A webbing strap, 15 mm wide and 1.2 mm thick, holds a sensor plate on the back of a hand. It runs down beside the hand's outer edge and turns square across the palm. Left alone it would cut into that edge. Design the piece that lies inside the strap at this corner and keeps the corner open.

Take the corner of the strap's inner faces as the datum. The strap's pin is 45 mm above it, and the plate's underside 42 mm. Across the palm there is room for 40 mm before the piece would hinder the grip. A tug on the plate puts 10 N in the strap, and the hand may bear on the tips of the piece alone. It is worn against a thin glove, sweat included, and it should not shine. Ten will be needed each year.

A piece that holds a square corner in a soft strap is an angle. Aluminium sheet, laser-cut and bent once, does it with no tooling; 5052 takes the bend without cracking and stands sweat. Black paint stops it shining.

One leg runs 38 mm up the side of the hand and stops 4 mm short of the plate. The other reaches 30 mm under the palm, well inside the 40 mm allowed. The inside of the bend is R3, so the strap turns round an outer radius of about 4.2 mm instead of a crease.

At 12 mm wide, the angle stays 1.5 mm inside each edge of the webbing, so it doesn't stick out sideways. If the hand bears on the long leg's tip with 10 N, the bend carries 10 x 38 = 380 N mm. On 12 x 1.21 mm that is 130 MPa, under the sheet's yield of about 190. All four end corners are rounded by 3 mm.

CAD program (CadQuery, mm):

```python
"""Strap stay. An angle inside the strap that keeps it off the edge of the hand; the origin is its outer corner."""

import cadquery as cq

STAY_T, STAY_W, STAY_R, STAY_DROP, STAY_REACH, STAY_END_R = 1.21, 12, 3, 38, 30, 3

stay = (
    cq.Workplane("XZ")
    .polyline([
        (0, 0),
        (0, STAY_DROP),
        (-STAY_T, STAY_DROP),
        (-STAY_T, STAY_T),
        (-STAY_REACH, STAY_T),
        (-STAY_REACH, 0),
    ])
    .close()
    .extrude(STAY_W / 2, both=True)
)

# the bend, outside and inside
stay = stay.edges("|Y and >X and <Z").fillet(STAY_R + STAY_T)
stay = stay.edges(cq.selectors.NearestToPointSelector((-STAY_T, 0, STAY_T))).fillet(STAY_R)

# the rounded ends
stay = stay.edges("(|X and >Z) or (|Z and <X)").fillet(STAY_END_R)

result = stay
```
